- Closes the rear end of a welded cabinet frame, and lets a hand drop spoilt tubes into a tray inside.
- The frame's opening is 260 mm wide and 430 mm high; its centre is the datum.
- Behind it, two steel strips have M5 threads at 113 mm to each side and 198 mm above and below the centre. Welding scatters them by up to 0.8 mm.
- The tray is 190 mm wide and stands 82 mm behind the panel, from 213 to 96 mm below the centre. The rim of each end has a finger notch in its middle, 60 mm wide and 21 mm deep.
- Tubes are 16 mm across and 150 mm long.
- It sees knocks from trolleys and sleeves catching on edges.
- One per machine, 500 a year.

This is a flat sheet of 1.5 mm DC01, 254 × 424 mm, which leaves 3 mm of gap all round in the frame. The frame and its strips give the stiffness, so no edge is folded.

The four screw holes are 6.6 mm for M5. That gives 0.8 mm each way, the scatter of the strips, and a button head still covers the hole.

The window is 160 mm wide and reaches from 96 mm below the centre to 9 mm above it, so its whole height lies above the tray's rim. A hand with a tube passes through 160 × 105 mm and reaches straight in over the tray. With the window 90 mm lower, the tray's end wall would stand behind its lower 90 mm. Only 15 mm would be free above the rim, and 36 mm in its notch, and the hand would have to bend sharply up behind the panel. The rest stays closed. Its corners have a radius of 20 mm, which is kinder to hands than a sharp corner.

Outline, holes and window come from one laser program. The edges are then deburred, because sleeves and wrists rub on them, and the sheet is powder coated.

The part in FreeCAD (millimetres):

```python
"""Rear panel."""

import FreeCAD as App
import Part
from FreeCAD import Vector


def grid(xs, ys):
    return [(x, y) for x in xs for y in ys]


def both(size):
    return -size, size


STAND_HALF = 180
TUBE = 50
FRAME_Z = (107, 637)
END_OPENING = 2 * (STAND_HALF - TUBE)
OPENING_H = FRAME_Z[1] - FRAME_Z[0] - 2 * TUBE
PANEL_T = 1.5
PANEL_GAP = 3
PANEL_Z = sum(FRAME_Z) / 2
STRIP_HOLE = (17, 198)
PANEL_HOLE = 6.6  # takes up the welded frame's scatter
REAR_PANEL_WINDOW = (80, 276, 381)  # half width, bottom and top above the floor; the bottom is level with the tray's rim
WINDOW_R = 20


def rect(x0, x1, y0, y1, r):
    """A plate of the panel's thickness with rounded corners."""
    plate = Part.makeBox(x1 - x0, y1 - y0, PANEL_T, Vector(x0, y0, 0))
    corners = [e for e in plate.Edges if abs(e.Vertexes[0].Z - e.Vertexes[1].Z) > PANEL_T / 2]
    return plate.makeFillet(r, corners)


def centred(width, height, r):
    return rect(*both(width / 2), *both(height / 2), r)


spots = grid(both(END_OPENING / 2 - STRIP_HOLE[0]), both(STRIP_HOLE[1]))
window = REAR_PANEL_WINDOW

sheet = centred(END_OPENING - 2 * PANEL_GAP, OPENING_H - 2 * PANEL_GAP, 3)
holes = [Part.makeCylinder(PANEL_HOLE / 2, PANEL_T, Vector(x, y, 0)) for x, y in spots]
sheet = sheet.cut(holes)
sheet = sheet.cut(rect(*both(window[0]), window[1] - PANEL_Z, window[2] - PANEL_Z, WINDOW_R))

result = sheet
Part.show(result)
```
